Between the two lapped halves of a slot die, each 334 x 70 mm, lies a spacer that sets the slot's height to 0.04 mm and the width of the ink film to 300 mm, even within 5%. Measured from the middle of the lip, M6 screws cross it at z 60, six at 50.5 mm pitch, and at x ±159, z 17 and 52, and 5 mm dowels at x ±143, z 60; one half has an ink manifold 300 mm wide, whose roof rises from z 35.5 at the ends to z 40.5 in the middle, with a 4 mm wide air dome above it up to z 48. It must seal solvent ink at 3 bar along the top and both ends, comes out for washing after every run, and is needed 60 times a year.

The spacer's thickness is the slot. As flow goes with the cube of slot height, 5% of flow allows only 0.04 x 0.05 / 3 = 0.0007 mm of error, so the thickness comes from rolled 316L foil and is never machined. Such foil is commonly sold to about ±0.003 mm, over four times too coarse, but only differences within one piece make the film uneven. So each piece is measured where both legs and the top will lie before it is cut, and used only if all readings lie within 0.0007 mm of each other. The outline is cut by wire, in a stack between two plates, which keep the thin edges flat and free of burrs.

The shape is a frame open at the lip. Its opening is 300 mm wide, which sets the film's width, and its upper edge follows the manifold's roof, so no foil hangs into the ink. Over the dome the foil runs on and closes it.

Each leg is 17 mm wide. That leaves 5.7 mm of sealing face between the ink and the screw holes. Clamping is enough to hold the legs, since the ink pushes each outward with only 0.3 x 0.04 x 35.5 = 0.4 N. The dowels' holes, 0.1 mm oversize, place the foil.

The part in build123d (millimetres):

```python
"""Shim. Seals top and ends; its thickness is the slot, and its opening the coated width."""

import math
from dataclasses import dataclass
from functools import cache
from build123d import *

RIGHT = Vector(1, 0, 0)
BACK = Vector(0, 1, 0)
UP = Vector(0, 0, 1)
SIDES = (-1, 1)
CUT = Mode.SUBTRACT
CAP = "ISO4762"
BUTTON = "ISO7380"
SUNK = "ISO10642"
CLEARANCE = {2.5: 2.9, 3: 3.4, 4: 4.5, 5: 5.5, 6: 6.6, 8: 9}
CAP_HEAD = {2.5: (4.5, 2), 3: (5.5, 2.5), 4: (7, 3), 5: (8.5, 4), 6: (10, 5), 8: (13, 6)}  # across, key
BUTTON_HEAD = {3: (5.7, 2), 4: (7.6, 2.5), 5: (9.5, 3)}
DIE_X = -112  # middle of the die in the machine
LIP_Z = 393
FACE_Y = -41
DIE_L = 334
DIE_H = 70
DIE_HALF = 22
SHIM = 0.04
COAT_W = 300
SLOT_Y = FACE_Y + DIE_HALF
DIE_SCREW_PITCH, DIE_SCREW_H, DIE_END_SCREW, DIE_END_SCREW_HS = 50.5, 60, 159, (17, 52)
MANIFOLD_EAVES = 35.5
MANIFOLD_RIDGE = 40.5
DIE_DOWEL_X = 143
DIE_DOWEL_D = 5


def row(middle, pitch, count):
    return [middle + pitch * (k - (count - 1) / 2) for k in range(count)]


def polar(radius, angle):
    return radius * math.cos(math.radians(angle)), radius * math.sin(math.radians(angle))


def circle_of(diameter, angles=(45, 135, 225, 315)):
    return [polar(diameter / 2, a) for a in angles]


def facing(point, way, across=None):
    """A place whose z axis points along way."""
    return Plane(origin=point, z_dir=way, x_dir=across or (BACK if abs(way.X) > 0.5 else RIGHT)).location


def boss(points, way, diameter, length, mode=Mode.ADD):
    with Locations(*[facing(p, way) for p in points]):
        Cylinder(diameter / 2, length, align=(Align.CENTER, Align.CENTER, Align.MIN), mode=mode)


def bore(points, way, diameter, depth):
    boss(points, way, diameter, depth, CUT)


def outline(*corners):
    """A sketch through corners (u, v), rounded where a radius follows."""
    with BuildSketch(mode=Mode.PRIVATE) as shape:
        Polygon(*[c[:2] for c in corners], align=None)
        for u, v, radius in (c for c in corners if len(c) == 3):
            fillet(shape.vertices().sort_by_distance((u, v, 0))[0], radius)
    return shape.sketch


def hexagon(flats):
    return outline(*circle_of(flats / math.cos(math.radians(30)), range(0, 360, 60)))


def prism(sketch, axis, span, mode=Mode.ADD):
    """Extrudes a sketch along "X" (drawn in y, z), "Y" (x, z) or "Z" (x, y)."""
    plane, way = {"X": (Plane.YZ, RIGHT), "Y": (Plane.XZ, BACK), "Z": (Plane.XY, UP)}[axis]
    extrude(Pos(way * min(span)) * (plane * sketch), amount=abs(span[1] - span[0]), dir=way, mode=mode)


def turned(*corners, mode=Mode.ADD):
    """Revolves corners (radius, z) about z."""
    revolve(Plane.XZ * outline(*corners), Axis.Z, mode=mode)


@dataclass
class Screws:
    """Like screws that do one job: the way their shanks point, and the seats of their heads in the machine."""
    name: str
    standard: str
    d: float
    length: float
    way: Vector
    seats: list

    def seen_from(self, at):
        """Seats and way in the coordinates of the piece that lies at this place."""
        plane = Plane(at)
        return [plane.to_local_coords(Vector(p)) for p in self.seats], plane.to_local_coords(plane.origin + self.way)

    def copies(self):
        return [facing(p, -self.way) * make_screw(self.standard, self.d, self.length) for p in self.seats]

    @property
    def names(self):
        return [f"{self.name}-{k + 1}" for k in range(len(self.seats))]


def clearance_holes(at, *sets):
    for screws in sets:
        seats, way = screws.seen_from(at)
        bore(seats, way, CLEARANCE[screws.d], screws.length)
        if screws.standard == SUNK:
            with Locations(*[facing(p, way) for p in seats]):
                Cone(1.12 * screws.d, screws.d / 2, 0.62 * screws.d, align=(Align.CENTER, Align.CENTER, Align.MIN), mode=CUT)


AT_FRONT_HALF = Pos(DIE_X, SLOT_Y, LIP_Z)
DIE_PATTERN = [*((x, DIE_SCREW_H) for x in row(0, DIE_SCREW_PITCH, 6)), *((s * DIE_END_SCREW, h) for s in SIDES for h in DIE_END_SCREW_HS)]
DIE_SCREWS = Screws("Die screw", CAP, 6, 25, BACK, [(DIE_X + x, FACE_Y + 6.5, LIP_Z + h) for x, h in DIE_PATTERN])


@cache
def make_screw(standard, d, length):
    r, lead = d / 2, min(0.12 * d, 0.6)
    shank = [(0, -length), (r - lead, -length), (r, lead - length)]
    with BuildPart() as screw:
        if standard == CAP:
            (head, key), top = CAP_HEAD[d], d
            turned(*shank, (r, 0), (head / 2, 0), (head / 2, 0.9 * top), (0.45 * head, top), (0, top))
        elif standard == BUTTON:
            (head, key), top = BUTTON_HEAD[d], 0.55 * d
            with BuildSketch(Plane.XZ):
                with BuildLine():
                    Polyline((0.62 * key, top), (0, top), *shank, (r, 0), (head / 2, 0), (head / 2, 0.15 * top))
                    RadiusArc((0.62 * key, top), (head / 2, 0.15 * top), 0.55 * head)
                make_face()
            revolve(axis=Axis.Z)
        elif standard == SUNK:
            key, top = BUTTON_HEAD[d][1], 0
            turned(*shank, (r, -0.62 * d), (1.12 * d, 0), (0, 0))
        else:
            key, top = d / 2, 0
            turned(*shank, (r, 0), (0, 0))
        prism(hexagon(key), "Z", (top - d * (0.55 if standard == CAP else 0.35), top), CUT)
    return screw.part


side = [(COAT_W / 2, MANIFOLD_EAVES), (COAT_W / 2, 0), (DIE_L / 2, 0), (DIE_L / 2, DIE_H)]
with BuildPart() as shim:
    prism(outline((0, MANIFOLD_RIDGE), *side, *((-u, v) for u, v in side[::-1])), "Y", (0, SHIM))
    bore([(s * DIE_DOWEL_X, 0, DIE_SCREW_H) for s in SIDES], BACK, DIE_DOWEL_D + 0.1, SHIM)
    clearance_holes(AT_FRONT_HALF, DIE_SCREWS)

result = shim.part
```
